In a bench washer, the carrier with the microplate travels front to back along a bar at its right edge. This is the bar. Millimetres: x from the machine's rear, heights from the bar's axis.

- Two plain bushes of 8.0 bore, 90 apart, slide on it between x 69.5 and 304.5.
- It is held on two posts, 8 in diameter, at x 65.5 and 308.5. Their tops are at -3, each with an M3 thread for a screw whose head is 1.65 high.
- The carrier's end walls pass over the bar and the posts' screws. Their openings are at least 8.9 wide and reach up to +5.5. The front wall comes out to x 360.5.
- Load: up to 18 N between the posts. The belt pulls 41 N, 31 below the axis and 13 beside it, which gives 41 x 34 / 90 = 15 N at a bush; weight adds an estimated 3 N.
- The housing ends at x 366.
- Wet with buffer salts, detergent and ethanol at times.
- 1,500 are needed each year.

Bushes need a smooth, straight, rustless shaft. Stainless 316 round stock is sawn to 306 mm and ground to 7.96 mm, which gives 0.04 mm of play in the 8.0 mm bushes. Stainless 303 is as stiff and easier to machine, but falls short of rustless here: its sulphur lets dried buffer salts pit it, and pits wear the bushes.

With 18 N in the middle of the 243 mm between posts, it bends by 18 x 243³ / (48 x 193,000 x 197) = 0.14 mm.

At each post the bar has two milled flats, 9 mm long and 6 mm apart, with a 3.2 mm hole through them. The lower flat sits on the 8 mm post and keeps the bar from turning. The upper one sinks the screw: its head ends 3 + 1.65 = 4.65 mm above the axis, under the carrier's opening at 5.5. On the full round it would reach 5.63 and catch the carrier.

The bar runs on 55.5 mm past the front post's axis, to x 364, so it never leaves the opening in the carrier's front wall.

Both ends have a 0.5 mm chamfer. Square and sharp from the saw, they would scrape the bushes when the bar is pushed in, and the front end lies open to the user's hand. The front flats pass through the bushes too, so all milled edges are deburred.

CAD program (FreeCAD, mm):

```python
"""Guide bar, of stainless 316. x runs from the machine's rear, y from its left side, z up from the bench; the bar's axis lies at z 91.5."""

import FreeCAD as App
import Part
from FreeCAD import Vector

UP = Vector(0, 0, 1)
FRONT = Vector(1, 0, 0)
BAR_X, BAR_Y, BAR_Z, BAR_D, BAR_PLAY, BAR_FLAT, FLAT_L = (58, 364), 128.5, 91.5, 8, 0.04, 3, 9
END_CHAMFER = 0.5  # leads the bar into its bushes and spares the user's hand
TRAVEL = (-134.5, 0.5)
SLIDE_X = (204, 304)
POST_D = 8
POST_X = SLIDE_X[0] + TRAVEL[0] - POST_D / 2, SLIDE_X[1] + TRAVEL[1] + POST_D / 2  # the posts are the end stops

BAR_BORES = [Part.makeCylinder(3.2 / 2, BAR_D, Vector(x, BAR_Y, BAR_Z - BAR_D / 2), UP) for x in POST_X]

bar = Part.makeCylinder((BAR_D - BAR_PLAY) / 2, BAR_X[1] - BAR_X[0], Vector(BAR_X[0], BAR_Y, BAR_Z), FRONT)
bar = bar.makeChamfer(END_CHAMFER, [e for e in bar.Edges if isinstance(e.Curve, Part.Circle)])
for x in POST_X:  # flats for post and screw
    for z in (BAR_Z - 5, BAR_Z + BAR_FLAT):
        bar = bar.cut(Part.makeBox(FLAT_L, 10, 5 - BAR_FLAT, Vector(x - FLAT_L / 2, BAR_Y - 5, z)))
for bore in BAR_BORES:
    bar = bar.cut(bore)

result = bar.removeSplitter()
Part.show(result)
```
